A small mast on a quadcopter's deck folds down for packing. Upright, it must be locked by hand, without tools, by a piece that cannot get lost. We build 300 a year.

Heights are from the flat seat around the mast's foot. The foot is a slotted boss, 11.8 mm across and 10 mm high, with the hinge pin 7 mm up. The mast's lower end hinges in its slot and carries an M8 thread from 20 to 34 mm. Above that comes a 4 mm rod, with a wide receiver housing on top. To fold, the boss must be quite free of your piece, which may rest on the rod meanwhile.

The load is light: some 45 g, about 150 mm above the hinge. But the rotors shake the mast at 48 to 80 Hz in flight, and that must not loosen it.

A sleeve over the joint locks it in every direction, so I make a long nut that screws down the mast and covers the boss. It is turned from 6061-T6, 15 mm across and 30 mm high.

The lower 22 mm is a plain 12 mm bore, which slips over the 11.8 mm boss with 0.2 mm of play. The M8 thread fills the last 8 mm. With the nut seated, that thread lies at 22 to 30 mm, wholly on the mast's own. Turned up 12 mm it leaves the thread, already clear of the boss, and stays on the rod under the housing.

Against shaking, a groove near the lower end holds an 11.5 × 1 mm O-ring that rubs on the boss. The groove leaves 0.8 mm of wall. The top tapers to 10 mm, since nothing but the thread is there.

The part in CadQuery (millimetres):

```python
"""Mast nut. Runs on the mast's thread; its skirt comes down over the slotted boss and rests on the flat seat, at z = 0."""

import cadquery as cq

EDGE = 0.4
MAST_BOSS_D = 12
LUG_M = 8
NUT_D = 15
NUT_H = 30
NUT_GRIP = 22
NUT_TOP_D = 10
NUT_SKIRT = 22
NUT_GROOVE_D = 13.4
NUT_GROOVE_W = 1.4
NUT_GROOVE_Z = 1.5

nut = (
    cq.Workplane("XZ")
    .polyline([
        (MAST_BOSS_D / 2, 0),
        (NUT_D / 2 - EDGE, 0),
        (NUT_D / 2, EDGE),
        (NUT_D / 2, NUT_GRIP),
        (NUT_TOP_D / 2, NUT_H),
        (LUG_M / 2, NUT_H),
        (LUG_M / 2, NUT_SKIRT),
        (MAST_BOSS_D / 2, NUT_SKIRT),
    ])
    .close()
    .revolve(360, (0, 0), (0, 1))
)
groove = cq.Workplane("XY", origin=(0, 0, NUT_GROOVE_Z)).cylinder(NUT_GROOVE_W, NUT_GROOVE_D / 2)

result = nut.cut(groove)
```
